- This board is the visible top of one step of a stepped chest. People stand lamps and plants on it, up to 200 N.
- Datum: front left corner of the step, which is 330 mm wide and 428 mm deep.
- The left end butts against an upright wall that rises above the board. The rear edge goes against the room's wall and may not pass 428 mm.
- The front and the right end are in full view and open to knocks.
- A level panel lies underneath. Its 4 mm wood screws come up at 65 and 265 mm across, 70 and 360 mm back, and reach 12 mm into the board.
- Painted, in a heated bedroom at 30 to 70% humidity.
- Two per chest, 40 a year.

A painted board with a moulded edge suits 18 mm MDF: the router leaves no torn grain or open plies, and the board stays flat as the humidity changes. The cut edges soak up paint, so they are sealed first.

The board measures 335 × 433 mm. It overhangs the step by 5 mm at the front and the right, which hides the joint below. The left and rear edges stay plain, because they meet walls.

Along the two visible edges a border 12 mm wide lies 3 mm below the main surface, and its outer edge has a 5 mm radius. Stock cutters make both, and the round edge takes knocks better than a sharp one.

Four 2.8 mm pilots from below are 13 mm deep. They clear the screw tips by 1 mm and leave 5 mm under the painted face. The panel underneath supports the load.

The part in OpenSCAD (millimetres):

```openscad
// Step top.

$fn = 96;

T = 18;  // case panels, tops and shelves
D = 428;
STEP_W = 330;
OVERHANG = 5;
// edge moulding: a step and a rounded nose
TOP_BORDER = 12;
TOP_STEP = 3;
TOP_R = 5;
// from the left end of a step
TOP_SCREW_X = [65, 265];
TOP_SCREW_Y = [70, 360];
PILOT = 2.8;  // for a 4 mm screw
TOP_PILOT = 13;

eps = 0.01;

width = STEP_W;
right = width + OVERHANG;

// section of the board, with its upper right corner rounded
module nose_profile(length, height) {
    hull() {
        square([length - TOP_R, height]);
        square([length, height - TOP_R]);
        translate([length - TOP_R, height - TOP_R])
            circle(r = TOP_R);
    }
}

// the noses of the front and right edges meet in a mitre
module board() {
    intersection() {
        translate([0, D, 0])
            rotate([90, 0, 0])
                linear_extrude(height = D + OVERHANG)
                    nose_profile(right, T - TOP_STEP);
        translate([right, D, 0])
            rotate([90, 0, -90])
                linear_extrude(height = right)
                    nose_profile(D + OVERHANG, T - TOP_STEP);
    }
}

module field() {
    translate([0, TOP_BORDER - OVERHANG, 0])
        cube([right - TOP_BORDER, D + OVERHANG - TOP_BORDER, T]);
}

module top_pilots() {
    for (x = TOP_SCREW_X, y = TOP_SCREW_Y)
        translate([x, y, -eps])
            cylinder(d = PILOT, h = TOP_PILOT + eps);
}

difference() {
    union() {
        board();
        field();
    }
    top_pilots();
}
```
